- Job: holds a wet cloth under the rear half of a floor robot and spreads water to it. The owner pulls it off by hand after mopping.
- Datum: robot centre on the floor; nose -y; mm.
- Above: the chassis, a 2 thick floor with its underside at z = 10. It has slots 2.6 (along x) by 8.8 at (±86.8, 20) and (±96.8, 103), and 1.6 water outlets at x = ±13 and ±39, y = 12.7.
- Below: a 3 thick cloth that clings to the plate and lies on the floor.
- Keep clear of the wheels (|x| over 100 where y is under 35), a brush guard that ends at y = -2, and two 11 wide domes at (±96, 123).
- Load: 3 to 6 N on the cloth. The robot drives nose first over 8 mm edges.
- Always damp. We need 100,000 a year.

The plate should wet and press as much floor as it can. Behind the wheels it takes a radius of 150 mm, which clears the domes by 0.5 mm. Ahead of that a tongue 188 mm wide runs between the wheels to the water outlets.

It is an ABS moulding only 1.8 mm thick. Ribs rise from it to z = 10 and bear on the chassis, so the cloth's load doesn't bend it. Four tubular bosses carry the water down through 4.2 mm holes.

The front edge slopes up at 39 degrees from the cloth to z = 9, so an 8 mm edge lifts the plate.

Four hooks, 8 mm wide, snap through the slots. Their arms are 1.1 mm thick and 7.25 mm long and bend by 0.5 mm: a strain of 1.5 × 1.1 × 0.5 / 7.25² = 1.6 %, low enough for repeated use. The catches slope at 45 degrees, so a plain pull frees them. Windows under them let the mould form them without slides.

The model, in CadQuery:

```python
"""Mop plate."""

import math
import cadquery as cq

DRAFT = 0.6  # degrees, on moulded walls
WALL = 2


def polar(r, degrees):
    return (r * math.cos(math.radians(degrees)), r * math.sin(math.radians(degrees)))


def paired(*points):
    """The points and their mirror images across the centre line."""
    return [(side * x, y) for x, y in points for side in (1, -1)]


BARB, BARB_INSET = 0.6, 0.8  # the barb is narrower than its arm, so that the steel under it can taper


def barb(body, x, y, width, root, catch, way, arm=1.5):
    """A snap hook that stands on z = root and catches at z = catch, on a 45 degree ramp that a pull overcomes; x, y is the middle of its face, way the angle that it faces."""
    hook = (
        cq.Workplane("XY", origin=(0, 0, root))
        .center(-arm / 2, 0)
        .rect(arm, width)
        .extrude(catch + 2.4 - root, taper=DRAFT)
    )
    nose = (
        cq.Workplane("XZ")
        .polyline([(-0.5, catch), (0, catch), (BARB, catch + BARB), (BARB, catch + 0.8), (-0.5, catch + 2.4)])
        .close()
        .extrude(width / 2 - BARB_INSET, both=True)
    )
    slot = cq.Workplane("XY", origin=(0.9, 0, root - 3)).rect(1.8, width + 0.6).extrude(4)

    def place(shape):
        return shape.rotate((0, 0, 0), (0, 0, 1), way).translate((x, y, 0))

    return body.union(place(hook.union(nose))).cut(place(slot))


UNDER = 10
PAN = UNDER + WALL
FEED = (-44, 12.7)
OUTLETS = paired((13, FEED[1]), (39, FEED[1]))
MOP_R, MOP_T, MOP_FRONT, MOP_HOOKS = 150, 3, 9, paired((88, 20), (98, 103))

MOP_BARBS = [(x, y, 8, MOP_T + 1.8, PAN + 0.05, 0 if x > 0 else 180) for x, y in MOP_HOOKS]
MOP_RAMP = 91

top = MOP_BARBS[0][3]

# The plate: a segment of a disc and a rounded tongue in front of it
chord = math.sqrt(MOP_R**2 - 44**2)
part = (
    cq.Workplane("XY", origin=(0, 0, MOP_T))
    .moveTo(-chord, 44)
    .lineTo(chord, 44)
    .threePointArc((0, MOP_R), (-chord, 44))
    .close()
    .extrude(top - MOP_T)
)
tongue = (
    cq.Workplane("XY", origin=(0, (MOP_FRONT + 60) / 2, MOP_T))
    .rect(2 * 94, 60 - MOP_FRONT)
    .extrude(top - MOP_T)
    .edges("|Z")
    .fillet(3)
)
part = part.union(tongue)

ramp = (
    cq.Workplane("YZ")
    .polyline([
        (MOP_FRONT, MOP_T),
        (MOP_FRONT, top + 0.5),
        (MOP_FRONT - 5.9, UNDER - 0.1),
        (MOP_FRONT - 7.5, UNDER - 0.1),
        (MOP_FRONT - 7.5, UNDER - 1),
    ])
    .close()
    .extrude(MOP_RAMP, both=True)
)
part = part.union(ramp)  # rides up a sill

# Ribs
rim = (
    cq.Workplane("XY", origin=(0, 0, top))
    .moveTo(*polar(MOP_R - 3.4, 19))
    .lineTo(*polar(MOP_R - 2, 19))
    .threePointArc(polar(MOP_R - 2, 90), polar(MOP_R - 2, 161))
    .lineTo(*polar(MOP_R - 3.4, 161))
    .threePointArc(polar(MOP_R - 3.4, 90), polar(MOP_R - 3.4, 19))
    .close()
    .extrude(UNDER - top, taper=DRAFT)
)
part = part.union(rim)

ribs = [(-wide, wide, y, y + 1.3) for wide, y in ((132, 47), (118, 85), (78, 120))]
ribs += [(26, 27.3, 18, 140), (-27.3, -26, 18, 140)]
for x0, x1, y0, y1 in ribs:
    rib = (
        cq.Workplane("XY", origin=((x0 + x1) / 2, (y0 + y1) / 2, top))
        .rect(x1 - x0, y1 - y0)
        .extrude(UNDER - top, taper=DRAFT)
    )
    part = part.union(rib)

# Outlets
bosses = (
    cq.Workplane("XY", origin=(0, 0, top))
    .pushPoints(OUTLETS)
    .circle(6.6 / 2)
    .extrude(UNDER - top, taper=DRAFT)
)
bores = (
    cq.Workplane("XY", origin=(0, 0, UNDER))
    .pushPoints(OUTLETS)
    .circle(4.2 / 2)
    .extrude(MOP_T - UNDER, taper=DRAFT)
)
part = part.union(bosses).cut(bores)

for hook in MOP_BARBS:
    part = barb(part, *hook, arm=1.1)

result = part
```
